- Bottom edge of the opening to a goods box under a tricycle's passenger seat. It keeps parcels from sliding out into the footwell.
- Datum: top of the floor sheet, and the centre line.
- Two upright jambs of 20 mm square tube rise from its ends, centred at y = ±235. The body's side panels stand at y = ±265.
- The jambs end under a seat bar, 207 mm above the floor.
- Two 14 mm posts at y = ±105 hold it 17 mm off the floor. They stand on thin sheet, so count on them for position, not strength.
- Parcels 150 mm high must pass over it; its top should be at least 30 mm up.
- A boarding passenger may step on it: 800 N.
- Rain blows in.
- 10,000 a year.

I make the sill from the same 20 mm square tube as the jambs, so that the three form one flat frame. Its top is then 37 mm above the floor, which holds parcels back and leaves 170 mm up to the seat bar.

The step load decides the wall. If the posts carry nothing, 800 N in the middle of 470 mm gives 94 N·m. With a 1.2 mm wall the tube has about 508 mm³, so it sees 185 MPa, below the 235 MPa of S235 mild steel.

Both ends are mitred at 45°. The underside is 490 mm long and reaches the jambs' outer faces; the top is 450 mm. Mitres also leave no open tube end for rain at the corners. It is sawn, welded to jambs and posts, and powder coated with the body, without bends or holes.

The model, in CadQuery:

```python
"""Opening sill. The origin is where its axis meets one jamb's centre line, 27 mm above the floor sheet; z runs along the sill and x points up."""

import cadquery as cq

BODY_Y = 265
EDGE = 20
CORNER = 2
WALL = 1.2

INNER_Y = BODY_Y - EDGE
JAMB_Y = INNER_Y - EDGE / 2
LENGTH = 2 * JAMB_Y
SPARE = 30


def bar(size, corner):
    return (
        cq.Workplane("XY", origin=(0, 0, -SPARE))
        .rect(size, size)
        .extrude(LENGTH + 2 * SPARE)
        .edges("|Z")
        .fillet(corner)
    )


tube = bar(EDGE, CORNER).cut(bar(EDGE - 2 * WALL, CORNER - WALL))

# 45 degree mitres at both ends, longest on the -x side
mitred = (
    cq.Workplane("XZ")
    .polyline([(-EDGE, -EDGE), (EDGE, EDGE), (EDGE, LENGTH - EDGE), (-EDGE, LENGTH + EDGE)])
    .close()
    .extrude(EDGE, both=True)
)

result = tube.intersect(mitred)
```
